This part closes the top of a round arm-end cup and carries the motor. Datum: motor axis and the cup's top face; x points outward along the arm.

- Cup: 53 mm outside, 49 mm bore, with four lugs of 3 mm radius at (±19, ±21), tapped M2.5.
- Motor: 44 mm flange with four M3 threads on a 25 mm circle, on the diagonals. Its air vents lie between radii 11.5 and 19.5 mm, parted by 9 mm webs on the same diagonals.
- A spinning washer, 8 mm across, hangs 2 mm below the flange on the axis.
- Three 3.5 mm wires come down side by side at x = -15.

Peak lift is 53 N. The cooling air must pass freely. Dry outdoor use, dust. Quantity: 1,200 a year. We hold no carbon-fibre stock.

A flat plate does the job, so I rout it from 2.5 mm phenolic laminate with no tooling. The outline follows cup and lugs, and nothing overhangs.

The windows repeat the motor's vents, about 470 mm² in all, so the plate does not throttle the air. The inboard one passes the three wires. That leaves four 9 mm webs, which run almost straight from the motor screws to the lugs.

Each web carries 53/4 = 13 N over the 15.8 mm between screw and lug. Taken as a plain cantilever, and with the 3.2 mm screw hole in it, the stress is 209 / (5.8 x 2.5² / 6) = 35 MPa, about a third of the laminate's bending strength. Window corners have a 2.1 mm radius, which suits the cutter and spares the web ends.

The 12 mm centre hole leaves 2 mm round the spinning washer. Lug holes are 2.7 mm, for M2.5.

The part in CadQuery (millimetres):

```python
"""Motor plate."""

import math
import cadquery as cq

M25, M3 = 2.5, 3
CLEAR = {M25: 2.7, M3: 3.2}
PLATE_T = 2.5
CUP_D = 53
LUG_X, LUG_Y, LUG_R, LUG_BLEND = 19, 21, 3, 3
LUGS = [(sx * LUG_X, sy * LUG_Y) for sx in (1, -1) for sy in (1, -1)]
BASE_PCD = 25
VENT_IN, VENT_OUT, VENT_WEB, VENT_R = 11.5, 19.5, 9, 2.1
SHAFT_HOLE = 12


def polar(radius, angle):
    return radius * math.cos(math.radians(angle)), radius * math.sin(math.radians(angle))


def spoked(inner, outer, web, count, corner, height, start=0):
    """The windows of a wheel, between straight spokes."""
    half_in = 180 / count - math.degrees(math.asin(web / 2 / inner))
    half_out = 180 / count - math.degrees(math.asin(web / 2 / outer))
    windows = cq.Workplane("XY")
    for k in range(count):
        middle = start + (k + 0.5) * 360 / count
        windows = (
            windows.moveTo(*polar(inner, middle - half_in))
            .lineTo(*polar(outer, middle - half_out))
            .threePointArc(polar(outer, middle), polar(outer, middle + half_out))
            .lineTo(*polar(inner, middle + half_in))
            .threePointArc(polar(inner, middle), polar(inner, middle - half_in))
            .close()
        )
    return windows.extrude(height).edges("|Z").fillet(corner)


def cup_outline():
    """The outline of the cup with its four lugs, which the plate shares."""
    to_lug, to_blend = math.hypot(LUG_X, LUG_Y), CUP_D / 2 + LUG_BLEND
    spread = math.degrees(math.acos((to_lug ** 2 + to_blend ** 2 - (LUG_R + LUG_BLEND) ** 2) / (2 * to_lug * to_blend)))
    corner = math.degrees(math.atan2(LUG_Y, LUG_X))

    def neck(lug, side):
        (x, y), (bx, by) = polar(to_lug, lug), polar(to_blend, lug + side * spread)
        t = LUG_R / (LUG_R + LUG_BLEND)
        return x + (bx - x) * t, y + (by - y) * t

    outline = cq.Workplane("XY").moveTo(*polar(CUP_D / 2, spread - corner))
    for middle, lug in ((0, corner), (90, 180 - corner), (180, 180 + corner), (270, -corner)):
        outline = (
            outline.threePointArc(polar(CUP_D / 2, middle), polar(CUP_D / 2, lug - spread))
            .tangentArcPoint(neck(lug, -1), relative=False)
            .tangentArcPoint(neck(lug, 1), relative=False)
            .tangentArcPoint(polar(CUP_D / 2, lug + spread), relative=False)
        )
    return outline.close()


BASE_SCREWS = [polar(BASE_PCD / 2, 45 + 90 * k) for k in range(4)]  # M3 on a 25 circle

vents = spoked(VENT_IN, VENT_OUT, VENT_WEB, 4, VENT_R, PLATE_T, 45)
plate = (
    cup_outline()
    .extrude(PLATE_T)
    .cut(vents)  # for air and the phase wires
    .faces(">Z")
    .workplane(origin=(0, 0, 0))
    .hole(SHAFT_HOLE)
    .pushPoints(LUGS)
    .hole(CLEAR[M25])
    .pushPoints(BASE_SCREWS)
    .hole(CLEAR[M3])
)

result = plate
```
